- Hoisting point in the floor of a steel module that is lowered onto a robot's deck.
- Takes a DIN 580 M12 eye bolt: shank 20.5 mm long, collar 30 mm across.
- Module floor: 10 mm steel, lying flat on the deck. Nothing else may touch the deck or mark it.
- The lid closes 77 mm above the floor once the eye bolts are out.
- Module: up to 150 kg. Two of the four points may have to carry it alone.
- 1,200 a year.

An M12 thread in the 10 mm floor alone won't do, because the 20.5 mm shank would come out below and stand on the deck. The boss adds height: 16 mm above the floor and 9 mm into it, tapped right through. The shank is then held over its full length and ends 5.5 mm above the deck.

The part is turned from S355, which welds to the floor. Its head is 36 mm across, so the eye bolt's collar seats fully. A 24 mm foot centres it in a hole in the floor and stays 1 mm short of the underside.

With two points carrying, each lifts 75 kg × 9.81 = 736 N. A sling leg that slants pulls harder: 736 / cos 45° = 1,041 N at 45° from upright, the most that is allowed. The eye bolt is rated for 240 kg, or 2,354 N, at that angle, and 1,041 N is far below what an M12 thread or a weld round a 36 mm head can take. The eye bolt sets the size.

The model, in FreeCAD:

```python
"""Lifting boss. Seats the collar of a DIN 580 M12 eye bolt, whose shank of 20.5 ends 5.5 over the deck."""

import FreeCAD as App
import Part
from FreeCAD import Vector

FLOOR_T = 10  # thick, as ballast
BOSS_D = 36
BOSS_H = 16
BOSS_PILOT = 24

r, pilot, foot = BOSS_D / 2, BOSS_PILOT / 2, 1 - FLOOR_T

spigot = Part.makeCylinder(pilot, -foot, Vector(0, 0, foot))
spigot = spigot.makeChamfer(0.5, [e for e in spigot.Edges if e.BoundBox.ZMax < foot + 0.1])

part = Part.makeCylinder(r, BOSS_H).fuse(spigot).removeSplitter()
hole = Part.makeCylinder(12 / 2, BOSS_H - foot + 2, Vector(0, 0, foot - 1))

result = part.cut(hole)
Part.show(result)
```
